- This piece holds the fixed end of a levelling rod below a robot's head. Any error in the pin's place tilts the tool.
- Datum: the wall's outer face is z = 0, z outward; x right, y up from the midpoint between the shoulder axes.
- Wall: M8 threads at (-26, -60) and (42, -60). 8 mm dowels stand out 12 mm at (24, -60) and (-8, -60); their pitch may be 0.1 mm off.
- Rod pin: axis at (42, -179), 14 mm press diameter over a 27 mm grip, with a 20 x 3 mm head at the end next to the wall. The grip must end at z = 40, so that the rod's ball runs at z = 54.
- Rod force: 300 N push and pull, in the plane of the wall, 35 times a minute.
- Indoors, dry. 80 a year.

The ball's plane sets the thickness: the pin's grip ends at z = 40, so the tongue is a 40 mm block of 6061, milled and anodised.

From the wall side a 21 mm hole goes 13 mm deep and takes the pin's head. The remaining 27 mm is the 14 mm press seat. The head bears on the step, so the pin cannot work outward, and it goes in before the tongue is mounted.

The rod pulls 119 mm below the screws: 300 × 0.119 = 36 N m. Two dowels 32 mm apart would resist that with 1.1 kN each even if the screws' friction were lost. One dowel sits in a round hole; the other sits in a slot that points at it. The slot accepts the pitch error but still stops rotation.

The outline tapers from the screw pair to a boss of 13.5 mm radius around the pin. Counterbores take the M8 heads.

CAD program (build123d, mm):

```python
"""Tongue."""

import math
from build123d import *

SHOULDER_X = 125
CRANK_FOOT = (-83, -179)
CLEARANCE = {5: 5.5, 6: 6.6, 8: 9}
COUNTERBORE = {5: (9.5, 6), 6: (11, 6.5), 8: (15, 9)}  # diameter, depth
REAMER_ROOM = 0.6
LEAD_IN = 0.5
SLIDE_FIT = 0.03
TONGUE, TONGUE_TOP, TONGUE_BOSS_R, TONGUE_SCREWS = 40, -44, 13.5, [(-26, -60), (42, -60)]
TONGUE_DOWELS = [(24, -60), (-8, -60)]  # the second lies in a slot
TONGUE_PIN = (SHOULDER_X + CRANK_FOOT[0], CRANK_FOOT[1])
DOWEL = (8, 24)
DOWEL_DEPTH = 13
SLOT_FIT, SLOT_REACH = 0.07, 0.5  # a slot that clocks a piece: its play across the dowel, and its room each way along it
CRANK_T = 30
PIN_HEAD, PIN_HEAD_T, PIN_SEAT = 20, 3, 14
PIN_GRIP = CRANK_T - PIN_HEAD_T


def belt(*wheels):
    """The face inside a belt that runs anticlockwise round circles (x, y, r); r = 0 is a corner, r < 0 a hollow."""
    runs = []
    for (x0, y0, r0), (x1, y1, r1) in zip(wheels, wheels[1:] + wheels[:1]):
        turn = math.atan2(y1 - y0, x1 - x0) - math.acos((r0 - r1) / math.hypot(x1 - x0, y1 - y0))
        out = Vector(math.cos(turn), math.sin(turn))
        runs.append((Vector(x0, y0) + out * r0, Vector(x1, y1) + out * r1))
    edges = []
    for (start, end), (following, _) in zip(runs, runs[1:] + runs[:1]):
        edges.append(Edge.make_line(start, end))
        if (following - end).length > 1e-6:
            edges.append(Edge.make_tangent_arc(end, end - start, following))
    return Face(Wire(edges))


def turned(*profile):
    """A body of revolution about z, from the corners (diameter, z) of its section."""
    with BuildPart() as body:
        with BuildSketch(Plane.XZ):
            Polygon(*[(d / 2, z) for d, z in profile], align=None)
        revolve(axis=Axis.Z)
    return body.part


def drill_point(d):
    return d / 2 / math.tan(math.radians(59))


def plain(d, depth):
    return turned((0, 0), (d, 0), (d, -depth), (0, -depth))


def counterbored(d, through, sunk=None):
    wide, deep = COUNTERBORE[d][0], sunk or COUNTERBORE[d][1]
    return turned((0, 0), (wide, 0), (wide, -deep), (CLEARANCE[d], -deep), (CLEARANCE[d], -through), (0, -through))


def seat(d, depth, both_ends=False, lead=LEAD_IN):
    """A bore that fits, with its lead-in."""
    far = [(d, lead - depth), (d + 2 * lead, -depth)] if both_ends else [(d, -depth)]
    return turned((0, 0), (d + 2 * lead, 0), (d, -lead), *far, (0, -depth))


def dowelled(d, depth):
    """A blind reamed hole over its pilot."""
    pilot, end = round(d) - 0.2, depth + REAMER_ROOM
    return turned((0, 0), (d + 2 * LEAD_IN, 0), (d, -LEAD_IN), (d, -depth), (pilot, -depth), (pilot, -end), (0, -end - drill_point(pilot)))


def cut(hole, points, way=(0, 0, 1)):
    """Sinks a hole at points of a face that looks along way."""
    with Locations(*[Plane(point, z_dir=way) for point in points]):
        add(hole, mode=Mode.SUBTRACT)


def dowel_slot(d, mouth, other, way):
    """A slot's outline, on a face that looks along way. It points at the pair's other dowel, and so takes up the error in their pitch."""
    r = (d + SLOT_FIT) / 2
    return Plane(mouth, Vector(other) - Vector(mouth), way) * belt((-SLOT_REACH, 0, r), (SLOT_REACH, 0, r))


def cut_slot(slot, depth):
    """Sinks a blind slot with its lead-in."""
    extrude(slot, -depth, mode=Mode.SUBTRACT)
    chamfer(edges(Select.LAST).group_by(Axis(slot.center(), slot.normal_at()))[-1], LEAD_IN)


def on(z, points):
    return [(x, y, z) for x, y in points]


def tongue_outline():
    (left, y), corner, edge = TONGUE_SCREWS[0], 7, 13
    right = TONGUE_PIN[0] + TONGUE_BOSS_R
    return belt((*TONGUE_PIN, TONGUE_BOSS_R), (right - corner, TONGUE_TOP - corner, corner), (left - edge + corner, TONGUE_TOP - corner, corner), (left, y, edge))


def tongue_slot():
    return dowel_slot(DOWEL[0], *on(0, TONGUE_DOWELS[::-1]), (0, 0, -1))


with BuildPart() as tongue:
    extrude(tongue_outline(), TONGUE)
    cut(counterbored(8, TONGUE), on(TONGUE, TONGUE_SCREWS))
    cut(dowelled(DOWEL[0] + SLIDE_FIT, DOWEL_DEPTH), on(0, TONGUE_DOWELS[:1]), (0, 0, -1))
    cut_slot(tongue_slot(), DOWEL_DEPTH)
    cut(plain(PIN_HEAD + 1, TONGUE - PIN_GRIP), on(0, [TONGUE_PIN]), (0, 0, -1))  # for the pin's head
    cut(seat(PIN_SEAT, PIN_GRIP), on(TONGUE - PIN_GRIP, [TONGUE_PIN]), (0, 0, -1))

result = tongue.part
```
